Crews put their toolboxes on a drone's ground power unit, and read its display there too. Design the top of that box. Datum: centre of the box in plan; x across, y rearward.

- Box: 465 x 500 mm outside.
- Four corner posts underneath, M6 threads at x ±223.5, y ±241.
- Four wall brackets underneath, M4 threads at x 0, y ±228.5 and at x ±211, y 0. The rear one takes the earth lead; the other three must be earthed through this part.
- Display: fitted from below and glued; its face of 111.6 x 79.6 mm shows at x 0, y 160.
- A foam seal is stuck underneath along the walls.
- Load: 50 kg in the middle.
- Rain and sun; bare hands on the rim.
- Yearly number: 100.

The 50 kg decide the thickness. If a 200 mm strip carries 500 N over the full 465 mm, the moment is 58 N m. Sheet of 6 mm, less a recess of 0.8 mm, then sees 64 MPa, which 5052 bears easily without ribs below. That leaves the underside flat for the seal and the display.

The plate is laser-cut. A router rounds the upper rim to 3 mm and cuts the shallow recesses: four grooves 35 mm wide and one field of 148 x 280 mm. They take off about 0.2 kg.

The display's window is 112 x 80 mm, 0.2 mm clear each side, so that glue can fill the joint. Screws for posts and brackets pass through plain holes from above. There are also eight M4 threads in the front edge strip and the field. They go right through, and those in the field open above the 1000 V rectifiers, so each must be closed against rain with an M4 x 6 screw set in sealant.

The lid is anodised, but stays bare under the brackets: the rear one earths it, and it earths the other three.

CAD program (build123d, mm):

```python
"""Station lid."""

import math
from collections import namedtuple
from build123d import *

def sin(degrees):
    return math.sin(math.radians(degrees))


def tan(degrees):
    return math.tan(math.radians(degrees))


DOWN = (0, 0, -1)
SIDES = (-1, 1)
PITCH = {3: 0.5, 4: 0.7, 5: 0.8, 6: 1, 8: 1.25}
CLEARANCE = {3: 3.4, 4: 4.5, 5: 5.5, 6: 6.6, 8: 9}
DRILL_POINT = 118
CASE_W = 465
CASE_D = 500
LID_T = 6
PANEL_T = 2.5
RELIEF_DEPTH = 0.8
POST_PORT = 9
CLEAT_SCREW = 19
RIB_W, RIB_X = 35, (107, 160)
LID_EDGE_R, LID_FRONT_SCREW_Y, LID_FIELD_SCREWS = 3, -214, [(40, -85), (40, 55)]
DISPLAY_Y = 160
DISPLAY_W = 112
DISPLAY_D = 80
Bore = namedtuple("Bore", "at along d depth blind tap pitch ream flat", defaults=(False, 0, 0, False, False))


def clear(at, along, m, depth):
    return Bore(at, along, CLEARANCE[m], depth)


def tapped(at, along, m, depth, blind=False, pitch=None):
    pitch = pitch or PITCH[m]
    return Bore(at, along, round((m - pitch) * 20) / 20, depth, blind, m, pitch)


def drilled_depth(hole):
    """How deep the drill's full diameter goes: past the thread in a blind hole."""
    return hole.depth + (3 * hole.pitch if hole.blind else 0)


def drill(holes):
    """Cuts the holes into the part that is being built."""
    for hole in holes:
        mouth, depth = Plane(hole.at, z_dir=hole.along), drilled_depth(hole)
        tools = [Solid.make_cylinder((hole.tap or hole.d) / 2, hole.depth, mouth)]
        if hole.blind and hole.tap:
            tools.append(Solid.make_cylinder(hole.d / 2, depth - hole.depth, mouth.offset(hole.depth)))
        if hole.blind and not hole.flat:
            tools.append(Solid.make_cone(hole.d / 2, 0, hole.d / 2 / tan(DRILL_POINT / 2), mouth.offset(depth)))
        add(tools, mode=Mode.SUBTRACT)


def rounded_path(points, radii, closed):
    """Straights through the points, with an arc of the given radius at each corner."""
    points, corners = [Vector(p) for p in points], []
    for k, (here, r) in enumerate(zip(points, radii)):
        if not r or not closed and k in (0, len(points) - 1):
            corners.append((here, None, here))
            continue
        a, b = (points[k - 1] - here).normalized(), (points[(k + 1) % len(points)] - here).normalized()
        half = a.get_angle(b) / 2
        corners.append((here + a * (r / tan(half)), here + (a + b).normalized() * (r / sin(half) - r), here + b * (r / tan(half))))
    edges = []
    for k, (start, middle, end) in enumerate(corners):
        if middle is not None:
            edges.append(Edge.make_three_point_arc(start, middle, end))
        following = corners[(k + 1) % len(corners)][0]
        if (closed or k < len(corners) - 1) and (following - end).length > 1e-6:
            edges.append(Edge.make_line(end, following))
    return Wire(edges)


def outline(points, plane=Plane.XY, r=0):
    """A face through corners (x, y) or (x, y, radius), looking along the plane's normal."""
    face = Face(rounded_path([p[:2] for p in points], [p[2] if len(p) > 2 else r for p in points], True))
    return plane * (face if face.normal_at().Z > 0 else -face)


def oblong(x0, x1, y0, y1, plane=Plane.XY, r=0):
    return outline([(x0, y0), (x1, y0), (x1, y1), (x0, y1)], plane, r)


def both_sides(half):
    """A right half outline, closed by its mirror image."""
    return [*half, *((-p[0], *p[1:]) for p in reversed(half))]


def level(z):
    return Plane.XY.offset(z)


def block(x0, x1, y0, y1, z0, z1, r=0, mode=Mode.ADD):
    """Extrudes an oblong upward, in the part that is being built."""
    extrude(oblong(x0, x1, y0, y1, level(z0), r), z1 - z0, mode=mode)


POST_SCREWS = [(x * (CASE_W / 2 - POST_PORT), y * (CASE_D / 2 - POST_PORT)) for x in SIDES for y in SIDES]
CLEAT_SCREWS = [p for s in SIDES for p in ((0, s * (CASE_D / 2 - PANEL_T - CLEAT_SCREW)), (s * (CASE_W / 2 - PANEL_T - CLEAT_SCREW), 0))]


def case_holes(thickness):
    return [*(clear((x, y, 0), DOWN, 6, thickness) for x, y in POST_SCREWS), *(clear((x, y, 0), DOWN, 4, thickness) for x, y in CLEAT_SCREWS)]


def case_plate(thickness):
    """The outline and the plain screw holes, in the part that is being built."""
    block(-CASE_W / 2, CASE_W / 2, -CASE_D / 2, CASE_D / 2, -thickness, 0, 8)
    drill(case_holes(thickness))


def ribs(places, low, high):
    for x in places:
        block(x - RIB_W / 2, x + RIB_W / 2, low, high, -RELIEF_DEPTH, 0, RIB_W / 2, Mode.SUBTRACT)


LID_HOLES = [*(tapped((s * x, LID_FRONT_SCREW_Y, 0), DOWN, 4, LID_T) for s in SIDES for x in RIB_X), *(tapped((x, y, -RELIEF_DEPTH), DOWN, 4, LID_T - RELIEF_DEPTH) for x, y in both_sides(LID_FIELD_SCREWS))]

with BuildPart() as lid:
    case_plate(LID_T)
    fillet(lid.faces().sort_by(Axis.Z)[-1].outer_wire().edges(), LID_EDGE_R)
    block(-DISPLAY_W / 2, DISPLAY_W / 2, DISPLAY_Y - DISPLAY_D / 2, DISPLAY_Y + DISPLAY_D / 2, -LID_T, 0, 4, Mode.SUBTRACT)
    ribs([s * x for s in SIDES for x in RIB_X], -190, 190)
    block(-74, 74, -190, 90, -RELIEF_DEPTH, 0, RIB_W / 2, Mode.SUBTRACT)
    drill(LID_HOLES)

result = lid.part
```
